A servo for off-road model trucks carries its name on a flat raised pad on the roof, where mud, water and fingers reach it. The pad is a trapezoid 18.9 mm long, 19.8 mm wide at one end and 26.8 mm at the other, with 1.7 mm corners, and its rounded rim takes about 0.4 mm off the flat all round. One label goes on each of 15,000 servos a year, placed by hand.

A label lifts first where its edge hangs over a rounded rim, so this one is meant to stay on the flat. It is 14.6 mm long and widens from 18.6 to 24.8 mm. With its corners rounded and its wide edge 1 mm in from the pad's wide end, its sides stay about 0.9 mm inside the pad's. The rim takes 0.4 mm of that, which leaves 0.5 mm of flat on each side for placing by hand. A wide edge of 25.6 mm would leave under 0.2 mm, and the label would reach the curve once it lay 0.2 mm to one side. The taper also shows the assembler which way round it goes.

Polycarbonate film 0.25 mm thick stands up to wet fingers and grit and is stiff enough to lay down without creases. Self-adhesive sheet is cut on a steel-rule die. The corners have a radius of 2 mm, as a sharp corner is the easiest one to peel.

The model, in OpenSCAD:

```openscad
// Name label. x = 0 is the middle of the servo, which puts the pad's wide end at x = -6.1; z = 0 is the pad's flat top.
// LABEL_FRONT and LABEL_BACK each give x and half the width there.

$fn = 96;

LABEL_FRONT = [-21.7, 9.3];
LABEL_BACK = [-7.1, 12.4];
LABEL_R = 2;
LABEL_T = 0.25;

module trapezoid(front, back, radius) {
    offset(r = radius)
        offset(delta = -radius)
            polygon([[front[0], -front[1]], [back[0], -back[1]], back, front]);
}

linear_extrude(LABEL_T)
    trapezoid(LABEL_FRONT, LABEL_BACK, LABEL_R);
```
